Where two links of our robot arm meet, a 1.0 mm gap runs round the joint between a fixed neck and a turning housing. Dust gets in there, and we want a loose ring to fill the gap.

Measured from the neck's end face, the housing's face is 1.0 mm away; it reaches from Ø111 to Ø120. The neck's outside is Ø115. Inside the gap passes the joint's flange, Ø105.9, which is fixed to the neck. A rubber band is stretched over the neck and covers the gap from outside; the ring must not lift it.

The housing turns at up to 25 rpm, ±175°, dry and without grease. The ring carries no load and must never brake the joint. Quantity: 150 a year.

The ring has to fill the gap without ever being clamped in it. At 0.8 mm thick it keeps 0.2 mm of axial play.

Its bore is 106.4 mm, so it hangs on the Ø105.9 flange with 0.25 mm of play all round. Outside it measures 114.0 mm, 0.5 mm inside the neck's edge when it is central. That allows for the play: at 114.6 mm, only 0.2 mm inside, a ring that has dropped by its 0.25 mm would stand 0.05 mm out past the neck and lift the band. At 114.0 mm the edge stays at least 0.5 − 0.25 = 0.25 mm inside the neck's, and the band lies smoothly over it. The ring is 3.8 mm wide, of which 1.5 mm faces the housing.

Rubbing speed at the rim is π × 0.115 × 25/60 = 0.15 m/s with no load. Acetal slides dry on metal or paint at that speed.

It is cut from 0.8 mm sheet. The sheet gives the only thickness that matters, and a closed ring is fine because it slips over the flange before the links are joined.

The part in CadQuery (millimetres):

```python
"""Large slide ring."""

import cadquery as cq

GAP = 1
neck_d = 115
spigot = 106

result = (
    cq.Workplane("XY")
    .circle((neck_d - 1) / 2)  # it hangs 0.25 off centre, and must still stay inside the neck's edge
    .circle((spigot + 0.4) / 2)
    .extrude(GAP - 0.2)
)
```
